This block carries the left side of a plastic floor-cleaner base, laid in upside down by hand. 60 a year; other products will need other blocks.

Datum: the middle of its four posts' top faces; x towards the work's middle, y away from the operator.
- Posts: M4, at x ±41.5, y ±145.
- Work: its rim rests at z 57. A round boss, 199 mm across and 10 mm deep, is centred at x 85.5, y -15. The work's body hangs down from x 63.5 inwards.
- Right side: a second block carries it, with its bowl and a flattened pin mirrored about x 198.5. That bowl stops the base from sliding towards +x.
- Locating pin at x 28.5, y -55, foot at z 47: shank 4 x 6 mm, pressed in; body 6 mm thick, 7 mm high, its tapered tip catching 1 mm off centre.
- Swing clamp at x 12.5, y 110, foot at z 10: 36 mm square, two M5 screws from below on a diagonal at ±12 mm, air fittings reaching 38 mm towards -x, tubes leaving downwards.

Clamp and bit press the work down with 250 N. Don't scratch it.

A hard metal block could mark the plastic, and a mould isn't worth it for 60 a year of a shape that changes with the product. I mill it from phenolic laminate, 111 x 310 x 57 mm, which ends 8 mm short of the hanging body.

The boss drops into a bowl 200 mm across and 10 mm deep. Its centre lies outside the block, so only part of the circle is cut. The top 3 mm flares at 30 degrees, which catches a base up to 2.2 mm off. The pin's tip lies 3 mm below the rim, so the boss has passed the flare before it meets the pin. Its 0.5 mm of play is then within the 1 mm that the taper catches.

The pin's hole is 3.98 mm for a press fit. The clamp stands in a 74 x 48 mm pocket that leaves a 10 mm floor, with a 12 mm hole for its tubes. The post screws sit in deep counterbores on the same 10 mm, so ordinary short screws serve.

CAD program (CadQuery, mm):

```python
"""Left nest."""

from math import radians, tan
import cadquery as cq

NEST = (111, 310, 57)
NEST_X = 198.5
NEST_STEP = 10
NEST_HOLES = [(x, y) for x in (-41.5, 41.5) for y in (-145, 145)]
CLAMP_AT = (12.5, 110)
CLAMP_HOLES = [(-12, -12), (12, 12)]
WORK_Y = -15
HUB_X = 113
BOWL_R = 100
BOWL_H = 10
LEAD_IN, LEAD_ANGLE = 3, 30  # the bowls' rims guide the work onto the pins
PIN_AT = (170, -40)
PIN_SHANK = (4, 6)
PIN_HOLE = 3.98
CLEARANCE = {4: 4.5, 5: 5.5}
COUNTERBORE = {4: 8}


def bowl_place(side):
    return side * (HUB_X - NEST_X), WORK_Y, NEST[2]


def pin_place(side):
    return side * (PIN_AT[0] - NEST_X), WORK_Y + PIN_AT[1], NEST[2] - BOWL_H


side = -1

(width, length, height), (x, y) = NEST, CLAMP_AT
nest = (
    cq.Workplane("XY")
    .box(width, length, height, centered=(True, True, False))
    .edges("|Z")
    .fillet(4)
)

# takes the work's boss
bowl_x, bowl_y, bowl_z = bowl_place(side)
bowl = cq.Workplane("XY", origin=(bowl_x, bowl_y, bowl_z)).circle(BOWL_R).extrude(-BOWL_H)
rim = cq.Solid.makeCone(
    BOWL_R,
    BOWL_R + LEAD_IN * tan(radians(LEAD_ANGLE)),
    LEAD_IN,
    pnt=cq.Vector(bowl_x, bowl_y, bowl_z - LEAD_IN),
)
nest = nest.cut(bowl).cut(cq.Workplane(obj=rim))

nest = (
    nest.copyWorkplane(cq.Workplane("XY", origin=pin_place(side)))
    .hole(PIN_HOLE, PIN_SHANK[1] + 1)
    .copyWorkplane(cq.Workplane("XY", origin=pin_place(side)))
    .hole(round(PIN_HOLE - 0.2, 1), PIN_SHANK[1] + 3)
)

# room for the swing clamp
room = (
    cq.Workplane("XY", origin=(x - 13, y, NEST_STEP))
    .rect(74, 48)
    .extrude(height)
    .edges("|Z")
    .fillet(9)
)
nest = nest.cut(room)

nest = (
    nest.copyWorkplane(cq.Workplane("XY", origin=(0, 0, height)))
    .pushPoints(NEST_HOLES)
    .cboreHole(CLEARANCE[4], COUNTERBORE[4], height - NEST_STEP)
    .copyWorkplane(cq.Workplane("XY", origin=(x, y, NEST_STEP)))
    .pushPoints(CLAMP_HOLES)
    .hole(CLEARANCE[5], NEST_STEP)
    .copyWorkplane(cq.Workplane("XY", origin=(x - 38, y, NEST_STEP)))
    .hole(12, NEST_STEP)
)

result = nest
```
